One post between a robot's two decks stands in the way of a USB plug. Design a post that lets the plug past.

Datum: the centre of the post's foot on the lower deck, z up, x forward. The upper deck's underside is at z = 50, and its screw hole is straight above the lower one. Both take M3 screws, which reach 5 mm into the post from below and 8.5 mm from above.

The plug slides in along x. Its centre line is at y = 5.2, z = 21.5, and its moulding is 11 mm wide and 8 mm high. A circuit board's edge runs at x = 6.5. Space on the far side, toward negative y, is free.

The post may have to carry the whole robot when it is snatched up, 56 N. We build 20 robots a year, with one such post in each.

The plug's moulding reaches 0.3 mm past the line between the two screws, so no straight post can stand there. This one leaves the line by 5.5 mm and returns to it. Fitted with the bow 70 degrees round from straight back, toward negative y, it clears the plug by about 0.4 mm. It must be held at that angle while its screws are tightened, since 10 degrees the wrong way uses up the gap.

The bow is at its full depth from about z = 18 to 26, the plug's height. It returns to the line before the upper screw hole, which therefore runs straight into solid material.

It is printed solid in PETG, lying on its side, so that the layers follow the bow instead of crossing it. An 8 mm square section with 2.5 mm rounded edges gives it a flat to lie on. Lifting bends it by 56 × 5.5 = 308 N mm, which with the pull itself gives under 6 MPa in the bow. Brass inserts at both ends take the screws.

The model, in CadQuery:

```python
"""Bowed pillar. Bows out of the way of a USB plug in the controller."""

import cadquery as cq

M3_CLEAR = 3.4
INSERT_D, INSERT_L = 4, 5  # brass heat-set inserts
LEAD_IN = 0.4
PILLAR_L = 50
PILLAR_HOLE_DEEP = 9.5
BOW, BOW_FROM, BOW_TO, BOW_RAMP, BOW_BEND = 5.5, 7, 37, 8, 9
BOW_SECTION, BOW_EDGE = 8, 2.5


def pillar_holes():
    """The seat for an insert in each end of a pillar, and room for the screw's tip."""
    profile = [
        (0, 0),
        (INSERT_D / 2 + LEAD_IN, 0),
        (INSERT_D / 2, LEAD_IN),
        (INSERT_D / 2, INSERT_L + 1),
        (M3_CLEAR / 2, INSERT_L + 1),
        (M3_CLEAR / 2, PILLAR_HOLE_DEEP),
        (0, PILLAR_HOLE_DEEP),
    ]
    hole = cq.Workplane("XZ").polyline(profile).close().revolve(360, (0, 0), (0, 1))
    return hole.mirror("XY", (0, 0, PILLAR_L / 2), union=True)


line = [(0, 0), (0, BOW_FROM), (-BOW, BOW_FROM + BOW_RAMP), (-BOW, BOW_TO - BOW_RAMP), (0, BOW_TO), (0, PILLAR_L)]
path = cq.Wire.makePolygon([cq.Vector(x, 0, z) for x, z in line]).fillet(BOW_BEND)
section = cq.Sketch().rect(BOW_SECTION, BOW_SECTION).vertices().fillet(BOW_EDGE).reset()
pillar = cq.Workplane("XY").placeSketch(section).sweep(path).cut(pillar_holes())

result = pillar
```
